Please design the removable cover over a drone's battery bay. It comes off for service, about once a month.

Datum: hull centreline, y aft, z up. The hull's edge lies at z = 52, with a 2 mm thick rim that reaches 12 mm in from the outer skin, or about 15 mm at the nose, where the skin slopes, and foam tape that wants a 1 mm gap. The cover continues the hull's lines from the nose at y = -482 to y = -212.5, where it is about 285 wide.

There a hinged hatch begins, 1 mm further aft. The hatch's skin overhangs its own frame by 8 mm and needs something to shut down on, with 1.5 mm tape. M3 threaded inserts stand in the hull at x = ±116, y = -201, under the hatch. Two wire antennas with 6 mm stems go through the skin at x = ±92, y = -235, leaning 30 degrees outward.

Air at 40 m/s pulls outward with about 30 N. Expect rain, and 0.5 to 0.7 mm of scatter over the hull's width. 20 a year.

Thirty newtons over this area is little, so a 1 mm skin in sintered PA12 is enough, with one frame at y = -330 and a 2 mm rim along the edges. The double curvature would otherwise need a mould.

Screws at the nose would stand in the airflow. A 28 mm wide tongue hooks under the hull's rim instead, and the cover is lowered and slid forward into place. Only the aft end is screwed, through two 3 mm feet that reach under the hatch, so the hatch hides the heads.

The left foot has a round 3.4 mm hole and locates the cover. The right one has a slot of 3.4 x 4.8, because two round holes would not always meet both inserts.

Behind the aft frame a ledge runs over the crown, its top 2 mm below the outer skin, and carries the hatch's tape. Bosses stiffen the skin round the antenna stems. The crown has a shallow dish of 44 x 12.

The part in build123d (millimetres):

```python
"""Nose cover."""

import functools
import math
from bisect import bisect
from itertools import accumulate
from build123d import *

HULL = [(-482, 0, 20, 20, 20, 2.1, 2.2), (-474, 33, 1, 46, 24, 2.1, 2.3), (-450, 67, -17, 74, 31, 2.1, 2.4), (-400, 103, -31, 103, 39, 2.1, 2.5),
        (-320, 129, -38, 125, 45, 2.1, 2.6), (-200, 144, -37, 135, 47, 2.25, 2.6), (-60, 147, -34, 134, 46, 2.45, 3), (100, 145, -33, 130, 45, 2.6, 3.4),
        (230, 134, -30, 122, 43, 2.4, 3.4), (400, 104, -18, 110, 43, 2.3, 2.8), (560, 73, 0, 97, 47, 2.2, 2.3), (680, 49, 14, 88, 51, 2, 2), (765, 29, 24, 82, 53, 2, 2)]
NOSE = HULL[0][0]
SEAM, SEAM_GAP, COVER_GAP, HATCH_FRONT = 52, 1, 1, -212
HATCH_REAR = 160
SKIN = 1
RIM_T = 2
FRAME_T = 1.2
FRAME_DEPTH = 12
COVER_FRAMES = (-330,)
NOSE_TONGUE_Y = NOSE + 31
SLOT_TRAVEL = 1.4  # what a slot is longer than wide: it takes up the scatter between two sintered pieces
LEDGE_INSET = (2, 3.2)
LEDGE_L = 7.5
DISH_Y = -228
DISH = (44, 12, 1.5)
LUG_X, LUG_REACH, LUG_T, TONGUE_W, TONGUE_REACH = 116, 11, 3, 28, 6  # the feet and the tongue that hold the cover
GLUE_GAP = 0.2
HINGE_X = 150
WHISKER_AT = (92, -235)
WHISKER_LEAN = 30
STEM_D, STEM_L = 6, 9
CLEARANCE = {2: 2.4, 2.2: 2.5, 2.9: 3.2, 3: 3.4, 4: 4.5}
FAR, GRID = 1000, 24
STANDING = (Align.CENTER, Align.CENTER, Align.MIN)
ADD, CUT, KEEP = Mode.ADD, Mode.SUBTRACT, Mode.INTERSECT


def sin(degrees):
    return math.sin(math.radians(degrees))


def cos(degrees):
    return math.cos(math.radians(degrees))


def fair(stations, rows, at):
    """The row at a station, on fair curves that pass through the given rows and never overshoot them."""
    k = min(max(bisect(stations, at) - 1, 0), len(stations) - 2)

    def rate(i):
        return [(b - a) / (stations[i + 1] - stations[i]) for a, b in zip(rows[i], rows[i + 1])]

    def slope(i):
        return [2 * p * q / (p + q) if p * q > 0 else 0 for p, q in zip(rate(max(i - 1, 0)), rate(min(i, len(stations) - 2)))]

    h = stations[k + 1] - stations[k]
    t = (at - stations[k]) / h
    return [(1 + 2 * t) * (1 - t) ** 2 * a + t * (1 - t) ** 2 * h * p + t * t * (3 - 2 * t) * b + t * t * (t - 1) * h * q for a, b, p, q in zip(rows[k], rows[k + 1], slope(k), slope(k + 1))]


def hull_row(y, inset=0):
    """Half width, keel, crown, widest line and fullness at y, so far inside the skin."""
    def row(at):
        return fair([math.sqrt(r[0] - NOSE) for r in HULL], [r[1:] for r in HULL], math.sqrt(max(at - NOSE, 0)))

    near = [(row(y + inset * sin(a)), inset * cos(a)) for a in (range(-85, 90, 5) if inset else [0])]
    return min(r[0] - d for r, d in near), max(r[1] + d for r, d in near), min(r[2] - d for r, d in near), *row(y)[3:]


def on_hull(x, y, side=1):
    """The point of the skin above (1) or below (-1) x, y."""
    half, keel, crown, widest, above, below = hull_row(y)
    height, n = (crown - widest, above) if side > 0 else (keel - widest, below)
    return Vector(x, y, widest + height * (1 - abs(x / half) ** n) ** (1 / n))


def hull_section(y, inset):
    """Points at even steps round the left half of the section at y, from keel to crown."""
    half, keel, crown, widest, above, below = hull_row(y, inset)
    fine = []
    for angle in range(-90, 91):
        height, n = (crown - widest, above) if angle > 0 else (widest - keel, below)
        r = (abs(cos(angle)) ** n + abs(sin(angle)) ** n) ** (-1 / n)
        fine.append(Vector(half * r * cos(angle), y, widest + height * r * sin(angle)))
    run = [0, *accumulate((b - a).length for a, b in zip(fine, fine[1:]))]
    spots = [(bisect(run, s := run[-1] * k / GRID) - 1, s) for k in range(1, GRID)]
    return [fine[0], *(fine[i] + (fine[i + 1] - fine[i]) * ((s - run[i]) / (run[i + 1] - run[i])) for i, s in spots), fine[-1]]


@functools.cache
def hull_body(y, inset=0):
    """A length of the fuselage as one solid, or what lies so far inside its skin."""
    first, last = math.sqrt(max(y[0] - NOSE - inset, 1)), math.sqrt(y[1] - NOSE - inset)
    sections = [hull_section(NOSE + inset + (first + (last - first) * k / GRID) ** 2, inset) for k in range(GRID + 1)]
    left = Face.make_surface_from_array_of_points(sections, tol=0.05, min_deg=3, max_deg=3)
    ends = [Face(Wire([edge, edge.mirror(Plane.YZ)])) for edge in left.edges() if edge.center().X > 1]
    return Solid(Shell([left, left.mirror(Plane.YZ), *ends])).fix()


def facing(origin, way):
    return Plane(origin, z_dir=way).location


def flipped(point):
    return Vector(-Vector(point).X, Vector(point).Y, Vector(point).Z)


def both(places, even_in="y"):
    """Places on the left, then their twins on the right, for a piece that is symmetric along the axis named."""
    planes = [Plane(place) for place in places]
    x, z = -1 if even_in == "x" else 1, -1 if even_in == "z" else 1
    return [*places, *(Plane(flipped(p.origin), flipped(p.x_dir) * x, flipped(p.z_dir) * z).location for p in planes)]


NOSE_LUGS, DECK_LUGS = ([Pos(side * LUG_X, y, SEAM) for side in (1, -1)] for y in (HATCH_FRONT + LUG_REACH, HATCH_REAR - LUG_REACH))
DISH_SEAT = Pos(on_hull(DISH[0] / 2, DISH_Y) * 0.5 + on_hull(-DISH[0] / 2, DISH_Y) * 0.5)
WHISKERS = both([facing(on_hull(*WHISKER_AT), (sin(WHISKER_LEAN), 0, cos(WHISKER_LEAN)))])


def block(x, y, z):
    return Solid.make_box(x[1] - x[0], y[1] - y[0], z[1] - z[0], Plane((x[0], y[0], z[0])))


def slab(y=(-FAR, FAR), z=(-FAR, FAR)):
    return block((-FAR, FAR), y, z)


def round_on(places, d, start, end, mode=ADD):
    """A boss or a bore along the z of each place."""
    with Locations(*(place * Pos(0, 0, start) for place in places)):
        Cylinder(d / 2, end - start, align=STANDING, mode=mode)


def square_on(places, x, y, z, mode=ADD):
    """A pad or a pocket between limits, in the frame of each place."""
    with Locations(*(place * Pos(x[0], y[0], z[0]) for place in places)):
        Box(x[1] - x[0], y[1] - y[0], z[1] - z[0], align=Align.MIN, mode=mode)


def slot_on(places, d, start, end, mode=ADD):
    """A bore along the z of each place, drawn out along its x."""
    for place in places:
        with BuildSketch(Plane(place).offset(start)) as slot:
            SlotOverall(d + SLOT_TRAVEL, d)
        extrude(slot.sketch, end - start, mode=mode)


def wide(size):
    return -size / 2, size / 2


def bays(start, end, ribs, rib_t, end_t):
    """From and to of each room between two end walls and the ribs."""
    faces = [start + end_t, *(rib + side * rib_t / 2 for rib in ribs for side in (-1, 1)), end - end_t]
    return list(zip(faces[::2], faces[1::2]))


def stem_boss(places):
    round_on(places, STEM_D + 5, -STEM_L, 5)


def stem_hole(places):
    round_on(places, STEM_D + GLUE_GAP, -STEM_L - 6, 8)


def hull_shell(y, z, frames, fairings=(), eaves=0):
    """A length of the hollow fuselage: skin, ring frames, and a rim where it ends at the seam. The skin may reach past its end frames as eaves."""
    with BuildPart() as shell:
        add(hull_body(y) & slab(z=z))
        for fairing in fairings:
            add(fairing)
        rooms = Part() + [slab(bay, (z[0] + RIM_T, z[1] - RIM_T)) for bay in bays(y[0] + eaves, y[1] - eaves, frames, FRAME_T, RIM_T)]
        if eaves:
            rooms += [slab((y[0] - 1, y[0] + eaves)), slab((y[1] - eaves, y[1] + 1))]
        add(hull_body(y, SKIN) & rooms, mode=CUT)
        add(hull_body((y[0] - 1, y[1] + 1), FRAME_DEPTH), mode=CUT)
    return shell.part


def arch(y, insets, z):
    """A band over the crown, between two depths under the skin, down to a height."""
    return (hull_body(y, insets[0]) - hull_body((y[0] - 1, y[1] + 1), insets[1])) & slab(z=(z, FAR))


def cover_lugs(lugs, y, z):
    """Pads that reach from the rim to the screws of a cover."""
    for lug in lugs:
        square_on([Pos(0, lug.position.Y, SEAM)], sorted((math.copysign(LUG_X - 6, lug.position.X), math.copysign(HINGE_X, lug.position.X))), y, z)


def cover_feet(lugs, way):
    """Feet that reach from a cover's rim to its screws, under the hatch."""
    ends = sorted((way * (LUG_REACH + COVER_GAP / 2), way * (LUG_REACH + 14)))
    cover_lugs(lugs, ends, (SEAM_GAP, SEAM_GAP + LUG_T))
    square_on(lugs, wide(11), sorted((-way * 6, way * (LUG_REACH + 2))), (SEAM_GAP, SEAM_GAP + LUG_T))
    round_on(lugs, 9, 0, SEAM_GAP)


def cover_holes(lugs):
    """The left screw locates a cover; the right one stands in a slot."""
    round_on(lugs[:1], CLEARANCE[3], -1, 8)
    slot_on(lugs[1:], CLEARANCE[3], -1, 8)


y, lip = (NOSE, HATCH_FRONT - COVER_GAP / 2), Pos(0, NOSE_TONGUE_Y, SEAM)
with BuildPart() as cover:
    add(hull_shell(y, (SEAM + SEAM_GAP, FAR), COVER_FRAMES))
    add(arch((y[1] - 1, y[1] + LEDGE_L), LEDGE_INSET, SEAM + SEAM_GAP))
    with BuildPart():  # feet, antenna bosses and the tongue under the hull's rim
        cover_feet(NOSE_LUGS, -1)
        stem_boss(WHISKERS)
        square_on([DISH_SEAT], wide(DISH[0] + 3), wide(DISH[1] + 3), (-DISH[2] - SKIN - 0.2, 5))
        square_on([lip], wide(TONGUE_W), (-TONGUE_REACH - 6, 3), (SEAM_GAP, SEAM_GAP + RIM_T))
        square_on([lip], wide(TONGUE_W), (0, 3), (-RIM_T - 3, SEAM_GAP))
        square_on([lip], wide(TONGUE_W), (-TONGUE_REACH - 2, 0), (-RIM_T - 3, -RIM_T - 0.2))
        add(hull_body((y[0], y[1] + 20), SKIN / 2), mode=KEEP)
    with BuildPart(mode=CUT):  # holes
        cover_holes(NOSE_LUGS)
        stem_hole(WHISKERS)
        with BuildSketch(DISH_SEAT * Pos(0, 0, -DISH[2])):
            SlotOverall(*DISH[:2])
        extrude(amount=10)

result = cover.part
```
